A pump's pull rod passes from an oily tunnel above into a dry spring room below. Keep the oil out, even where it stands on the seal. Datum: the spring room's ceiling, on the rod's axis.

- Rod: 5.5 mm, with a groove 4.7 mm in diameter from 4.5 to 7.2 mm below the ceiling at rest.
- The rod can rise 11 mm. In service it moves 6.9 mm, up to 3,000 times a minute.
- Ceiling: a recess 31 mm across and 2 mm deep, round a 24 mm bore.
- A flat plastic flange closes the recess from below, pressed up by a spring with 90 N or more.
- Free room below: 23 mm across, 11 mm deep.
- At assembly the rod's plain end is pushed up through the part.
- Engine oil, petrol vapour, -40 to 120 °C.
- 30,000 a year.

At 3,000 strokes a minute I don't want a lip rubbing on the rod, so this is a boot that moves with it. One fold, 0.8 mm thick, hangs between hub and rim and gives the slack for 11 mm of travel.

The hub's bore is 4.3 mm and grips the 4.7 mm groove. Its gripping length of 2.2 mm fits in the groove's 2.7 mm. Below it the bore widens to 5.9 mm, so the 5.5 mm rod finds its way in and the hub then snaps home.

The rim is 30.8 mm across and carries a ridge 2.4 mm high. In the 2 mm recess this is squeezed by 17%, while the web beside it is only 1.4 mm thick and leaves the rubber room to spread.

I compression mould it in nitrile, which stands both oil and petrol. How well it flexes at -40 °C must be tested.

CAD program (OpenSCAD, mm):

```openscad
// Oil seal.

$fn = 96;

SEAL_R = 15.5;
ROD_D = 5.5;
// 60 Shore A
HUB_R = 4.5;
HUB_Z = -8;
HUB_L = 3.4;
HUB_BORE = 4.3;
BOOT_T = 0.8;
SEAL_T = 2.4;
BOOT = [[HUB_R - 0.9, HUB_Z + 0.1], [6.3, HUB_Z - 3.5, 2], [11.4, 0, 1], [SEAL_R - 1, 0]];

function xy(p) = [p[0], p[1]];
function unit(v) = v / norm(v);

// The arc of radius r that rounds the corner p between its neighbours.
function arc(before, p, after, r) =
    let (
        a = unit(p - before),
        b = unit(after - p),
        turn = atan2(cross(a, b), a * b),
        centre = p + unit(b - a) * r / cos(turn / 2),
        start = atan2(a[1], a[0]) - 90 * sign(turn),
        steps = ceil($fn * abs(turn) / 360)
    )
    [for (i = [0 : steps])
        let (angle = start + turn * i / steps)
        centre + r * [cos(angle), sin(angle)]];

// A polygon of [x, y] or, for rounded corners, [x, y, radius].
module profile(outline) {
    n = len(outline);
    polygon([for (i = [0 : n - 1])
        let (p = outline[i])
        each len(p) > 2
            ? arc(xy(outline[(i + n - 1) % n]), xy(p), xy(outline[(i + 1) % n]), p[2])
            : [p]]);
}

// The same rounded line, gap to its left.
function beside(line, gap) =
    let (
        last = len(line) - 2,
        ways = [for (i = [0 : last]) unit(xy(line[i + 1]) - xy(line[i]))]
    )
    [for (i = [0 : last + 1])
        let (
            point = line[i],
            a = ways[max(i - 1, 0)],
            b = ways[min(i, last)],
            way = a + b,
            spot = xy(point) + [-way[1], way[0]] * gap / (1 + a * b)
        )
        len(point) > 2 ? [spot[0], spot[1], point[2] - gap * sign(cross(a, b))] : spot];

// The section of a sheet that lies to the left of the line.
module sheet(line, thickness) {
    moved = beside(line, thickness);
    profile(concat(line, [for (i = [len(moved) - 1 : -1 : 0]) moved[i]]));
}

// A boot that flexes: its hub grips the rod's groove, and the main spring squeezes its ridge against the body
bore = HUB_BORE / 2;
rim = SEAL_R - 0.1;
ridge = SEAL_R - 1.4;
web = SEAL_T - 1;

module boot() {
    sheet(BOOT, BOOT_T);
}

module hub() {
    profile([[bore, HUB_Z + 1.2], [ROD_D / 2 + 0.2, HUB_Z], [HUB_R, HUB_Z],
             [HUB_R, HUB_Z + HUB_L, 1], [bore, HUB_Z + HUB_L, 0.3]]);
}

module lip() {
    profile([[ridge - 0.9, 0], [rim, 0], [rim, web], [ridge + 0.45, web], [ridge + 0.15, SEAL_T],
             [ridge - 0.15, SEAL_T], [ridge - 0.45, web], [ridge - 0.9, BOOT_T]]);
}

rotate_extrude() {
    union() {
        boot();
        hub();
        lip();
    }
}
```
